- Job: line the bore of a servo motor's aluminium flange, and carry the front bearing and the shaft seal.
- Datum: the flange's mounting face, with distances counted rearward.
- Flange bore: 52.5 mm from -3.18 to 18, then 55.2 mm to 20.45.
- Bearing: 47 mm outside, 14 wide, from 6.5 to 20.5, with a 0.3 mm shim ahead of it. Only its outer ring, beyond 41 mm diameter, may be touched. It must stand 0.05 mm proud at the rear, where a plate clamps it.
- Seal: 47 mm outside, 7 wide, starting at -2.2.
- Bearing load: 740 N across and 400 N forward. The plate takes rearward load.
- The flange reaches 90 °C. The bearing must not creep, and must run true to the flange's pilot.
- 3,000 a year.

The flange grows more than a bearing does, so the seat must be steel and must itself stay tight. It is turned from S355 tube. The collar and the web need at least 55 × 41 mm, so over half the metal still becomes chips: 190 g of tube for a part of 90 g. Solid bar would take 430 g.

The outside is ground to 52.59 mm, 0.09 mm over the bore. At 90 °C the fit opens by 11e-6 × 52.5 × 70 = 0.04 mm, so about half remains at these sizes. The insert's h6 can take another 0.019 mm, and a flange bore to H7 0.030 mm, which would leave nothing. The flange bore must therefore be held to H6: 0.09 - 0.019 - 0.019 - 0.04 = 0.01 mm then remains at worst.

A 55 mm collar from 18 to 20.45 stops against the step in the flange and takes the forward load without relying on the press fit. Inside, a web 1.4 mm thick with a 41 mm hole separates seal and bearing. The 400 N reaches it through the shim and shears it with only 400 / (π × 47 × 1.4) = 2 MPa.

The seal's seat is made 47.05 mm, since pressing closes it slightly. The bearing's seat is finished to 47.01 mm only once the insert is in the flange, so it runs true to the pilot. Turned to the finished size beforehand, it would leave nothing to bore: before pressing, this seat is therefore only 46.6 mm, for a cut of 0.2 mm a side. At the web the boring tool runs out into a groove of 47.5 mm, 0.8 mm wide, as metal left in that corner would lift the shim. The groove reaches only 0.5 mm past the bearing's front face, within its rounded corner, so the bearing loses no support.

The part in OpenSCAD (millimetres):

```openscad
// Bearing insert. Steel liner for the shaft seal and the front bearing; its z is the distance behind the flange's mounting face.

$fn = 180;

lead_in = 0.5;
front_bearing = [20, 47, 14, 28.6];  // bore, outside, width, over the inner ring
front_bearing_at = 6.5;
retainer_at = front_bearing_at + front_bearing[2];
hub_face_at = retainer_at - 0.05;  // the race stands proud, so the retainer squeezes it
shim_t = 0.3;  // chosen from 0.1 to 0.5 to give that 0.05
shim_at = front_bearing_at - shim_t;
insert_seat_d = 52.5;
insert_d = insert_seat_d + 0.09;  // ground to h6, so that it stays tight in the hot flange
insert_bore = front_bearing[1] + 0.01;  // H7, bored with the insert already in the flange, true to its pilot
insert_turned_bore = 46.6;  // before pressing: it leaves 0.2 a side to bore
insert_relief_d = 47.5;  // at the web, where the boring tool runs out
insert_relief_w = 0.8;
seal_seat_d = front_bearing[1] + 0.05;  // it closes to 47 H8 when the insert is pressed in
insert_at = -2.7;
insert_collar_d = 55;
insert_collar_at = 18;
insert_web_d = 41;
seal_at = -2.2;
seal_w = 7;

// A round feature from its half section (radius, z).
module turned(points) {
    rotate_extrude()
        polygon(points);
}

module liner() {
    r = insert_turned_bore / 2;
    seal = seal_seat_d / 2;
    out = insert_d / 2;
    web = insert_web_d / 2;
    relief = insert_relief_d / 2;
    mouth = insert_bore / 2 + lead_in;  // the mouth keeps its whole lead-in once the seat is bored

    turned([
        [seal + lead_in, insert_at],
        [out - lead_in, insert_at],
        [out, insert_at + 2 * lead_in],
        [out, insert_collar_at],
        [insert_collar_d / 2, insert_collar_at],
        [insert_collar_d / 2, hub_face_at],
        [mouth, hub_face_at],
        [r, hub_face_at - (mouth - r)],
        [r, shim_at + insert_relief_w],
        [relief, shim_at + insert_relief_w],
        [relief, shim_at],
        [web, shim_at],
        [web, seal_at + seal_w],
        [seal, seal_at + seal_w],
        [seal, insert_at + 2 * lead_in]
    ]);
}

liner();
```
